Design the front closure of a small air cylinder that is itself shaken lengthwise, 48 mm at 50 Hz, with up to 3,000 m/s².

Datum: the end of its 32 mm bore; forward is positive. From there the cylinder is 34 mm wide inside for its last 10 mm, with an M34 x 1 thread from 3 mm on. Air enters from the space round the cylinder, through four 2.5 mm ports in its wall at 1.5 mm. An 8 mm rod passes through, sealed by a U-cup 8 x 14 x 4. Pressure is 6 bar.

The closure also guides the cylinder's front in a fixed 40 mm bore. Use a split band, 6 wide and 1.5 thick, and a sealing ring, 2 wide, over a 35 x 1.5 O-ring. The fixed bore ends at 23 mm when the stroke is fully forward. A holder of 18 mm diameter on the rod can come back to 16 mm. We make 240 a year.

Everything must fit in 22 mm, so that the band never leaves the fixed bore. I turn it from 7075 aluminium, since every gram is shaken. The air also stands round the cylinder, as far as the sealing ring, so it pushes the closure with at most 0.6 x π/4 x (40² - 8²) = 724 N. Shaking its 50 g adds 0.05 x 3,000 = 150 N. The fine thread bears both easily.

The first 3 mm are only 28 mm across. That leaves a ring of space through which the four ports feed the cylinder. In front of the thread, a 39 mm collar carries the grooves for ring and band.

The U-cup sits in a 14 mm groove just past an 11 mm mouth, open toward the pressure. Past it the bore is 8.5 mm, so the rod never rubs on metal. At the front a recess 20 mm wide and 8 mm deep swallows the holder and leaves 2 mm to its floor.

Two 4 mm holes in the front face take a pin spanner.

The part in build123d (millimetres):

```python
"""Crosshead gland."""

from collections import namedtuple
from build123d import *

Z = Vector(0, 0, 1)
MID, MIN, MAX = Align.CENTER, Align.MIN, Align.MAX
DOWN = (MID, MID, MAX)
CUT = Mode.SUBTRACT
PITCH = {3: 0.5, 4: 0.7, 5: 0.8, 6: 1, 8: 1.25, 10: 1.5, 12: 1.75, 14: 2, 16: 2}
LEAD_IN = 0.5  # chamfer at seats, spigots and shaft ends
Holes = namedtuple("Holes", "kind d depth points out through pitch head sink", defaults=(Z, True, None, None, None))


def grid(xs, ys, zs):
    return tuple((x, y, z) for x in xs for y in ys for z in zs)


def pair(half, middle=0):
    return (middle - half, middle + half)


def blind(kind, d, depth, points, out=Z, **more):
    return Holes(kind, d, depth, points, out, False, **more)


def pitch_of(holes):
    return holes.pitch or PITCH[holes.d]


def pilot_of(holes):
    """Diameter and depth of the drill that goes ahead of a tap or reamer."""
    if holes.kind == "tap":
        return round(holes.d - pitch_of(holes) + 0.01, 1), holes.depth + 3 * pitch_of(holes)
    return round(holes.d - 0.2, 1), holes.depth + 1


SLIDE_D = 40
ROD_D = 8
HOLDER_D = 18


def facing(point, out):
    """A place whose z axis points out of a face."""
    return Plane(origin=point, z_dir=out).location


def drill(*sets):
    """Cuts sets of holes into the part that is being built."""
    for holes in sets:
        with Locations(*[facing(point, holes.out) for point in holes.points]):
            Cylinder(holes.d / 2, holes.depth, align=DOWN, mode=CUT)
            if holes.kind in ("tap", "ream") and not holes.through:
                d, depth = pilot_of(holes)
                Cylinder(d / 2, depth, align=DOWN, mode=CUT)
            if holes.head:
                Cylinder(holes.head[0] / 2, holes.head[1], align=DOWN, mode=CUT)
            if holes.sink:
                Cone(holes.d / 2, holes.sink / 2, (holes.sink - holes.d) / 2, align=DOWN, mode=CUT)


def stepped(steps, inside=False, edge=LEAD_IN, square=()):
    """The (radius, z) outline of steps (d, from, to), with a chamfer on each edge that stands out, but for the shoulders whose z is in `square`."""
    way, line = (-1 if inside else 1), []
    for k, (d, start, end) in enumerate(steps):
        for z, other, inward in ((start, k - 1, 1), (end, k + 1, -1)):
            proud = not 0 <= other < len(steps) or way * (d - steps[other][0]) > 2 * edge
            corner = [(d / 2 - way * edge, z), (d / 2, z + inward * edge)] if proud and edge and d and z not in square else [(d / 2, z)]
            line += corner[::inward]
    return line


Turned = namedtuple("Turned", "outside inside grooves inner_grooves square", defaults=((), (), (), ()))


def turn(shape, edge=LEAD_IN):
    """Revolves a turned shape about z, into the part that is being built."""
    outside = stepped(shape.outside, edge=edge, square=shape.square)
    inside = stepped(shape.inside, True, edge) if shape.inside else [(0, outside[0][1]), (0, outside[-1][1])]
    with BuildSketch(Plane.XZ) as half:
        Polygon(*outside, *inside[::-1], align=None)
        reach = max(r for r, _ in outside)
        for d, start, end in shape.grooves:
            with Locations((d / 2, start)):
                Rectangle(reach, end - start, align=MIN, mode=CUT)
        for d, start, end in shape.inner_grooves:
            with Locations((0, start)):
                Rectangle(d / 2, end - start, align=MIN, mode=CUT)
    revolve(half.sketch, Axis.Z)


def turned(shape, *holes, edge=LEAD_IN):
    with BuildPart() as piece:
        turn(shape, edge)
        drill(*holes)
    return piece.part


BAND_T = 1.5
FRONT_BAND_W = 6
BAND_PLAY = 0.08  # off the groove's root, so that a band runs free when it is warm
RING_W = 2
RING_DEPTH = 2.5
SIDE_PLAY = 0.2
CROSSHEAD_D = SLIDE_D - 1


def band_groove(bore, width, middle):
    return (bore - BAND_PLAY - 2 * BAND_T, *pair((width + SIDE_PLAY) / 2, middle))


def ring_groove(bore, middle):
    return (bore - 2 * RING_DEPTH, *pair((RING_W + SIDE_PLAY) / 2, middle))


GLAND_THREAD = (34, 1)
GLAND_NOSE = 3
GLAND_SPIGOT = 10
GLAND_L = 22
ROD_SEAL = (14, 4)
SEAL_HEEL_Z = 6
GLAND_RING_Z = 12.5
GLAND_BAND_Z = 18
GLAND_RECESS = 8
GLAND_RELIEF = (32.5, GLAND_SPIGOT - 1.5, GLAND_SPIGOT)
GLAND = Turned([(28, 0, GLAND_NOSE), (GLAND_THREAD[0], GLAND_NOSE, GLAND_SPIGOT), (CROSSHEAD_D, GLAND_SPIGOT, GLAND_L)],
               [(ROD_D + 3, 0, SEAL_HEEL_Z - 1), (ROD_D + 0.5, SEAL_HEEL_Z - 1, GLAND_L - GLAND_RECESS), (HOLDER_D + 2, GLAND_L - GLAND_RECESS, GLAND_L)],
               [GLAND_RELIEF, ring_groove(SLIDE_D, GLAND_RING_Z), band_groove(SLIDE_D, FRONT_BAND_W, GLAND_BAND_Z)],
               [(ROD_SEAL[0], SEAL_HEEL_Z - ROD_SEAL[1] - 0.5, SEAL_HEEL_Z)])
GLAND_HOLES = blind("drill", 4, 5, grid(pair(14.5), [0], [GLAND_L]))

result = turned(GLAND, GLAND_HOLES)
```
